We need the dry housing between a robot fish's head and its first tail joint. Distances are from the vertical joint axis, heights from the belly.

- Head wall: a flat face 37 ahead, 68 wide. Holes for M3 at 27 each side, heights 55 and 77; 3 mm dowels between them at 66.
- Servo: case 40.4 x 20, ears 54.5 long that reach 17.2 behind the axis, with their underside at 70.4, output on the axis. It enters from the front on a tray, held by M3 screws 19.5 to the left, at heights 60 and 72.
- Above, a 20 mm bearing housing with a 24 mm flange inside grips a wall from 84 to 89.
- Below, a 14.5 mm pivot pin with a 20 x 1 head grips a wall from 43 to 47.
- The next link's spine is 40 wide, stands 39 behind the axis and swings 40° each way.

The joint can stall at 1.5 N m. Water presses with 0.03 MPa. Build five a year.

Shaft and pin share one axis, so their seats must line up. I mill the neck from one acrylic block and bore both seats in one set-up; five a year doesn't pay for a mould.

The rear end is a 29.5 mm radius about the axis. The spine therefore keeps 9.5 mm of clearance at every angle. From there the flanks widen to the wall's 68 mm.

The servo room is open at the front, 35 high, and ends 19.5 behind the axis, which clears the ears. Its thinnest side wall, at the rear corners, is about 4.3 mm.

An O-ring groove, 2 wide and 1.15 deep, runs round the front face outside all the screws, so their threads stay dry. At 1.5 N m the far pair of wall screws shares 1500 / 61 = 25 N. Lead-in chamfers in both bores keep the static O-rings from being cut.

The model, in FreeCAD:

```python
"""Neck."""

import math
import FreeCAD as App
import Part
from FreeCAD import Vector

BOND = 0.05  # play of a bonded or sliding seat
STEP = 1  # depth of the spot face in the servo room's ceiling
PITCH = {1.6: 0.35, 2: 0.4, 3: 0.5, 4: 0.7, 5: 0.8, 8: 1, 14: 1, 18: 1}
RUN_OUT = 2  # pitches of drilled hole under a blind thread
CORD_ROOM = 2
CORD_DEPTH = 1.15
RING_LEAD, RING_SLOPE = 0.5, 30  # chamfer of a bore that an O-ring is pushed into
PANEL_W = 68  # width of the head wall, and of the neck's front face
STUD_TAP = 9
DOWEL_D = 3
DOWEL_IN = 5
J1_X = -37
TONGUE_LOW, TONGUE_HIGH = 43, 89
ROOM_LOW, ROOM_HIGH = 48, 83
ROOM_SEAL = 2.5  # from the edges of the front face to the middle of its O-ring
NECK_R, NECK_Z = 29.5, (TONGUE_LOW + TONGUE_HIGH) / 2
NECK_HALF, NECK_ROOM_R, NECK_SEAL_R = 16, 6.5, 8  # half the width of the servo room
NECK_ROOMS = [(-22, 2), (-NECK_HALF, -19.5)]  # right side and aft end
NECK_SCREW_Y = 27
NECK_SCREW_PITCH = 22
FOOT_SCREW_Y = 19.5
FOOT_PITCH = 12
HOUSING_D = 20
CEILING_SPOT_D, CEILING_SPOT_H, CEILING_Z = 24.5, 3, ROOM_HIGH + STEP  # the flange lies on a spot face inside the tongue
PIN_HEAD_T = 1
PIN_SEAT = 14.5
NX = Vector(-1, 0, 0)
PZ = Vector(0, 0, 1)
NZ = Vector(0, 0, -1)
SIDES = (-1, 1)

NECK_SCREWS = [(a * NECK_SCREW_Y, NECK_Z + b * NECK_SCREW_PITCH / 2) for a in SIDES for b in SIDES]  # y, z
NECK_DOWELS = [(s * NECK_SCREW_Y, NECK_Z) for s in SIDES]
FOOT_SCREWS = [(FOOT_SCREW_Y, NECK_Z + s * FOOT_PITCH / 2) for s in SIDES]


def on_end(places, x):
    return [Vector(x, y, z) for y, z in places]


def drilled(places, way, d, depth):
    """Holes from these points along way."""
    return [Part.makeCylinder(d / 2, depth, at, way) for at in places]


def mouth(at, way, d, angle=90):
    """A conical lead-in or drill point, d across."""
    return Part.makeCone(d / 2, 0, d / 2 / math.tan(math.radians(angle / 2)), at, way)


def ring_bore(at, way, d, depth):
    """A bore with a chamfer that leads an O-ring in."""
    lead = Part.makeCone(d / 2 + RING_LEAD, d / 2, RING_LEAD / math.tan(math.radians(RING_SLOPE)), at, way)
    return drilled([at], way, d, depth) + [lead]


def dowel_holes(places, way):
    holes = drilled(places, way, DOWEL_D + BOND, DOWEL_IN)
    return holes + [mouth(at + way * DOWEL_IN, way, DOWEL_D + BOND, 118) for at in places]


def tapped(places, way, size, depth):
    """Blind threads, with the tap drill's run-out under them."""
    return (drilled(places, way, size, depth)
            + drilled(places, way, size - PITCH[size], depth + RUN_OUT * PITCH[size]))


def window(y0, z0, y1, z1, r, x0, x1):
    """A block from x0 to x1, with its edges along x rounded."""
    box = Part.makeBox(x1 - x0, y1 - y0, z1 - z0, Vector(x0, y0, z0))
    return box.makeFillet(r, [e for e in box.Edges if e.BoundBox.XLength > (x1 - x0) / 2])


def band(run, width):
    """The groove of an O-ring along run."""
    return run(width / 2).cut(run(-width / 2))


def neck_outline():
    """A round end about the first joint, with flanks that run out to the width of the rear wall."""
    corner = Vector(-J1_X, PANEL_W / 2, 0)
    turn = math.atan2(corner.y, corner.x) + math.acos(NECK_R / corner.Length)
    x, y = NECK_R * math.cos(turn), NECK_R * math.sin(turn)
    z = TONGUE_LOW
    arc = Part.Arc(Vector(x, y, z), Vector(-NECK_R, 0, z), Vector(x, -y, z)).toShape()
    flanks = Part.makePolygon([
        Vector(x, -y, z),
        Vector(corner.x, -corner.y, z),
        Vector(corner.x, corner.y, z),
        Vector(x, y, z),
    ])
    return Part.Face(Part.Wire([arc] + flanks.Edges))


def neck_room(right, end):
    return window(right, ROOM_LOW, NECK_HALF, ROOM_HIGH, NECK_ROOM_R, end, -J1_X)


def neck_seal(out=0.0):
    inset = ROOM_SEAL - out
    return window(inset - PANEL_W / 2, TONGUE_LOW + inset, PANEL_W / 2 - inset, TONGUE_HIGH - inset,
                  NECK_SEAL_R + out, -J1_X - CORD_DEPTH, -J1_X)


def joint_bores(x):
    """The seats of the seal housing and the pivot pin, in line at x. Both go in from inside the tongue."""
    ceiling = Vector(x, 0, CEILING_Z)
    floor = Vector(x, 0, ROOM_LOW - PIN_HEAD_T)
    return (drilled([ceiling], NZ, CEILING_SPOT_D, CEILING_SPOT_H)
            + ring_bore(ceiling, PZ, HOUSING_D, TONGUE_HIGH - CEILING_Z)
            + drilled([floor], PZ, HOUSING_D, ROOM_HIGH - ROOM_LOW)
            + ring_bore(floor, NZ, PIN_SEAT, ROOM_LOW - TONGUE_LOW))


part = neck_outline().extrude(PZ * (TONGUE_HIGH - TONGUE_LOW))
cuts = [neck_room(right, end) for right, end in NECK_ROOMS]
cuts.append(band(neck_seal, CORD_ROOM))
cuts += tapped(on_end(NECK_SCREWS + FOOT_SCREWS, -J1_X), NX, 3, STUD_TAP)
cuts += dowel_holes(on_end(NECK_DOWELS, -J1_X), NX)
cuts += joint_bores(0)
for tool in cuts:
    part = part.cut(tool)

result = part.removeSplitter()
Part.show(result)
```
